Closes the relief valve of a battery cell, holds its spring and lets the gas out. Datum: the valve chamber's floor, heights upward.

- Lid thread M22 × 1.5 from 12 to 24 mm; below it a chamber 20.4 mm across, narrowing to 20.2. The cap's top is to be flush at 24 mm.
- Spring 11 mm outside, 8.2 mm inside; its lower end at 5.3 mm. It must be 15.7 mm long when shut, whatever the tightening torque. Force 41 N, 64 N with the valve open.
- Moving plug and washer, 16 mm across, to be guided over 3 mm of lift; a 7.8 mm spigot on the plug ends at 8.3 mm and must be stopped at 11.3.
- At least 100 mm² for gas throughout.
- A rubber cover's stem, 4.4 mm thick and 7 mm long, is pushed in from above at the centre.
- It is fitted with a pronged key.
- Electrolyte vapour; 100,000 a year.

Spring length must not depend on torque, so the cap has legs that stand on the chamber floor. That makes it 24 mm tall overall, with the spring's seat at 21 mm: 21 − 5.3 = 15.7 mm.

Polypropylene resists the vapour, and injection moulding forms thread, legs and openings together. The thread is 10 mm long. Four legs, 3 mm wide, run inside the chamber with 0.2 mm play and guide the washer in a bore of at least 16.5 mm. Gas passes between them.

The top is 3 mm thick and opened by four slots between 2 mm spokes, leaving just over 100 mm²; the key's prongs use the same slots. A central peg, 7.8 mm at its root, centres the spring and hangs down 9.7 mm to stop the plug at 11.3 mm. A 4 mm hole, 10 mm deep, runs into the peg and grips the cover's 4.4 mm stem.

CAD program (OpenSCAD, mm):

```openscad
// Vent cap. Origin in the top face. Four legs guide the plug, and stand on the chamber's floor to fix the preload.

$fn = 96;

HEIGHT = 266;
DRAFT = 0.5;
FINE_PITCH = 1.5;
PLAY = 0.2;  // a side
LOOSE = 0.4;  // a side
WELL_DEEP = 8;
VENT_D = 22;
VENT_THREAD = 12;
CHAMBER_D = 20.4;
VENT_DEEP = 24;
BEAD_H = 1;
BEAD_SINK = 0.3;
PLUG_T = 3;
BACKING_T = 1.6;
SPIGOT_D = 7.8;
SPIGOT_H = 3;
LIFT = 3;
CAP_T = 3;
CAP_THREAD = 10;
CAP_BORE = 16.5;
SPOKES = 4;
SPOKE_W = 2;
GUIDE_W = 3;
PEG_BORE = 4;
COVER_STEM = 7;
SPRING_D = 11;
CAP_Z = HEIGHT - WELL_DEEP;
PLUG_Z = CAP_Z - VENT_DEEP + BEAD_H - BEAD_SINK;
SPRING_Z = PLUG_Z + PLUG_T + BACKING_T;
SPRING_L = CAP_Z - CAP_T - SPRING_Z;
PEG_L = SPRING_L - SPIGOT_H - LIFT;
eps = 0.01;

function slope(angle) = tan(angle);

// Bars from the axis outwards, w wide at z = 0 and wider above; they overshoot h by eps at both ends
module spokes(w, h, angle) {
    low = w / 2 - eps * slope(angle);
    high = w / 2 + (h + eps) * slope(angle);
    for (i = [0 : SPOKES - 1])
        rotate([90, 0, 90 + i * 360 / SPOKES])
            linear_extrude(VENT_D)
                polygon([[-low, -eps], [low, -eps], [high, h + eps], [-high, h + eps]]);
}

module body() {
    r = CHAMBER_D / 2 - PLAY;
    c = FINE_PITCH / 2;
    rotate_extrude()
        polygon([
            [0, 0],
            [0, -VENT_DEEP],
            [r - (VENT_DEEP - CAP_THREAD) * slope(DRAFT), -VENT_DEEP],
            [r, -CAP_THREAD],
            [VENT_D / 2 - c, -CAP_THREAD],
            [VENT_D / 2, c - CAP_THREAD],  // M22 x 1.5
            [VENT_D / 2, 0]
        ]);
}

module bore() {
    h = VENT_DEEP - CAP_T;
    translate([0, 0, -VENT_DEEP - eps])
        cylinder(h = h + eps, r1 = CAP_BORE / 2 + (h + eps) * slope(DRAFT), r2 = CAP_BORE / 2);
}

// gas passes the plug between the legs
module leg_gaps() {
    h = VENT_DEEP - VENT_THREAD;
    translate([0, 0, -VENT_DEEP])
        difference() {
            translate([0, 0, -eps])
                cylinder(h = h + eps, d = VENT_D);
            spokes(GUIDE_W, h, 1);
        }
}

// outlets, which also take a pronged key
module outlets() {
    hub = SPRING_D / 2 - LOOSE;
    translate([0, 0, -CAP_T])
        difference() {
            translate([0, 0, -eps])
                cylinder(h = CAP_T + 2 * eps, r1 = CAP_BORE / 2, r2 = CAP_BORE / 2 - (CAP_T + eps) * slope(1));
            translate([0, 0, -2 * eps])
                cylinder(h = CAP_T + 4 * eps, r1 = hub - 2 * eps * slope(1), r2 = hub + (CAP_T + 2 * eps) * slope(1));
            translate([0, 0, -eps])
                spokes(SPOKE_W, CAP_T + 2 * eps, 1);
        }
}

// this peg centres the spring and stops the plug
module peg() {
    translate([0, 0, -CAP_T - PEG_L])
        cylinder(h = PEG_L + eps, r1 = SPIGOT_D / 2 - PEG_L * slope(1), r2 = SPIGOT_D / 2 + eps * slope(1));
}

// takes the cover's stem
module stem_hole() {
    h = COVER_STEM + CAP_T;
    translate([0, 0, -h])
        cylinder(h = h + eps, r1 = PEG_BORE / 2 - h * slope(DRAFT), r2 = PEG_BORE / 2 + eps * slope(DRAFT));
}

difference() {
    union() {
        difference() {
            body();
            bore();
            leg_gaps();
            outlets();
        }
        peg();
    }
    stem_hole();
}
```
